A regulator needs a gas-tight, flexible wall between its outlet chamber, at up to 10.3 bar, and a vented spring room above, moving 0.3 mm down and at most 0.4 mm up without any sliding seal. It is centred in a 39.1 mm recess whose floor surrounds a 33 mm chamber and holds a PTFE O-ring in a groove from 34.8 to 38 mm diameter; a washer clamps it from above, flat from 34 mm outward, and a spring-loaded plate bears on its middle, flat up to 18 mm, with a rim out to 27.3 mm that hangs 1.3 mm above the clamped level. From below, a 2 mm pin pushes at the centre with about 100 N, the gas is nitrogen, argon, dry air or oxygen at -40 to 70 °C, and 3,000 a year are needed.

Thin metal bends without friction and, once free of oil, is safe in oxygen, where ordinary rubber would not be. I blank a 39 mm disc from half-hard 316L strip, 0.1 mm thick, and press one ring-shaped bead into it. Oil left from the press could ignite in oxygen, so each finished disc must be degreased for oxygen service to ASTM G93, inspected and bagged.

A flat sheet would have to stretch to move. The bead gives it length to unroll. It fills the free gap between plate and washer, with its feet 0.1 mm clear of each, and rises 0.66 mm. The crown is flat for about 2 mm and runs down on 6 mm radii. It points up, where 0.64 mm remains under the plate's rim, more than the 0.3 mm stroke.

The middle stays flat, so the pin presses it straight against the plate. The rim stays flat to seal on the O-ring.

Half-hard strip yields at 760 MPa or more. I estimate a peak of 590 MPa from pressure and lift together, which is still to be tested.

CAD program (CadQuery, mm):

```python
"""Diaphragm."""

import math

import cadquery as cq

RECESS_D = 39.1
DIAPHRAGM_D = RECESS_D - 0.1
DIAPHRAGM_T = 0.1
WAVE_GAP, WAVE_ROOT, WAVE_R, WAVE_ANGLE = 0.1, 0.5, 6, 26
PLATE_BOSS = 18
CLAMP_D = 34
bottom = 0
top = DIAPHRAGM_T
diameter = DIAPHRAGM_D

inner, outer = PLATE_BOSS / 2 + WAVE_GAP, CLAMP_D / 2 - WAVE_GAP

# run and rise of the two arcs on each flank of the wave
run, rise = math.sin(math.radians(WAVE_ANGLE)), 1 - math.cos(math.radians(WAVE_ANGLE))
root_x, root_z = WAVE_ROOT * run, WAVE_ROOT * rise
crown_x, crown_z = WAVE_R * run, WAVE_R * rise
flank = root_x + crown_x

result = (
    cq.Workplane("XZ")
    .moveTo(0, bottom)
    # underside, from the axis to the rim
    .hLineTo(inner)
    .tangentArcPoint((root_x, root_z))
    .tangentArcPoint((crown_x, crown_z))
    .hLineTo(outer - flank)
    .tangentArcPoint((crown_x, -crown_z))
    .tangentArcPoint((root_x, -root_z))
    .hLineTo(diameter / 2)
    .vLineTo(top)
    # upper side, back to the axis
    .hLineTo(outer)
    .tangentArcPoint((-root_x, root_z))
    .tangentArcPoint((-crown_x, crown_z))
    .hLineTo(inner + flank)
    .tangentArcPoint((-crown_x, -crown_z))
    .tangentArcPoint((-root_x, -root_z))
    .hLineTo(0)
    .close()
    .revolve(360, (0, 0, 0), (0, 1, 0))
)
```
